Please design the shaft that drives and guides the pistons in a removable eight-channel pipette head. Heights are from the top face of the piston bar, at rest.

- The bar, in filled PPS, is moulded round the shaft's lower end, from 0.3 mm below that face to 5 mm above it.
- Two bearings reamed to 3.97 mm lie at 11.9 to 14.9 mm and 48.3 to 51.3 mm.
- A return spring lifts the shaft through a loose washer with a 4.3 mm hole, whose upper face is at 46.9 mm. It pushes with 5.7 N, rising to 8.7 N.
- The plunger presses on the top end at 83.3 mm.

Travel is 18 mm down and 0.25 mm up. Seals drag with 2.4 N. Heavier thumb loads end on a stop before they get here. The outer pistons, 31.5 mm off the axis, must stay level within 0.025 mm. Fitting the head feeds the top end through a 4.3 mm hole. The head is steamed at 121 °C. Volume: 20,000 a year.

Level pistons decide the diameter. At 3.94 mm the shaft has 0.03 mm of play in bearings that span 39.4 mm over their outer ends, so a piston 31.5 mm out can move 0.03 × 31.5 / 39.4 = 0.024 mm. Centreless grinding holds that size along a plain shaft.

It is 316 stainless, for the steam. The blank is cut from wire, its ends are pointed and its two grooves rolled before grinding. The length is 83.6 mm, from inside the bar to the plunger.

The lower groove, 2 to 3.2 mm from the end, fills with PPS and locks the bar on. The upper one takes a 0.6 mm retaining ring just above the washer, so the spring can lift the shaft. It stays between the bearings over the whole travel. Both grooves are 3.2 mm in diameter, or 8 mm², and carry (8.7 + 2.4) / 8 = 1.4 MPa at most. A 0.3 mm chamfer helps the top end find its hole.

The part in build123d (millimetres):

```python
"""Pushrod. A ground shaft, which is also the piston bar's guide.

Drawn upright from its lower end, which lies 0.3 mm below the bar's top face.
Names that end in _z are heights above the pipette tips' lower ends; the bar's top face is at 109.7 there.
"""

from build123d import *

ON_BASE = (Align.CENTER, Align.CENTER, Align.MIN)
piston_z = 74.6
piston_len = 31.4
piston_head_h = 1.4
bar_wall = 1.3
clip_room = 1
bar_z, bar_h = piston_z + piston_len - bar_wall, 2 * bar_wall + piston_head_h + clip_room
hub_h = 5
hub_grip = 5.3
guide_d = 3.97
pushrod_d, pushrod_z, pushrod_chamfer = guide_d - 0.03, bar_z + bar_h + hub_h - hub_grip, 0.3
circlip_z = 156.6
circlip_groove = 3.2
circlip_t = 0.6
pushrod_grooves = [(2, 3.2), (circlip_z - pushrod_z - 0.05, circlip_z - pushrod_z + circlip_t)]  # for the bar's hub and the circlip
rod_thread_len = 5
spindle_z = 198
rod_z = spindle_z - rod_thread_len


def revolved(*corners, arc=360, mode=Mode.ADD):
    """Revolves an outline of (diameter, height) corners about Z; an arc of -180 is the front half."""
    with BuildSketch(Plane.XZ) as outline:
        Polygon(*[(d / 2, z) for d, z in corners], align=None)
    return revolve(outline.sketch, Axis.Z, arc, mode=mode)


with BuildPart() as rod:
    Cylinder(pushrod_d / 2, rod_z - pushrod_z, align=ON_BASE)
    chamfer(rod.edges().filter_by(GeomType.CIRCLE), pushrod_chamfer)
    for low, high in pushrod_grooves:
        revolved((circlip_groove, low), (guide_d, low), (guide_d, high), (circlip_groove, high), mode=Mode.SUBTRACT)

result = rod.part
```
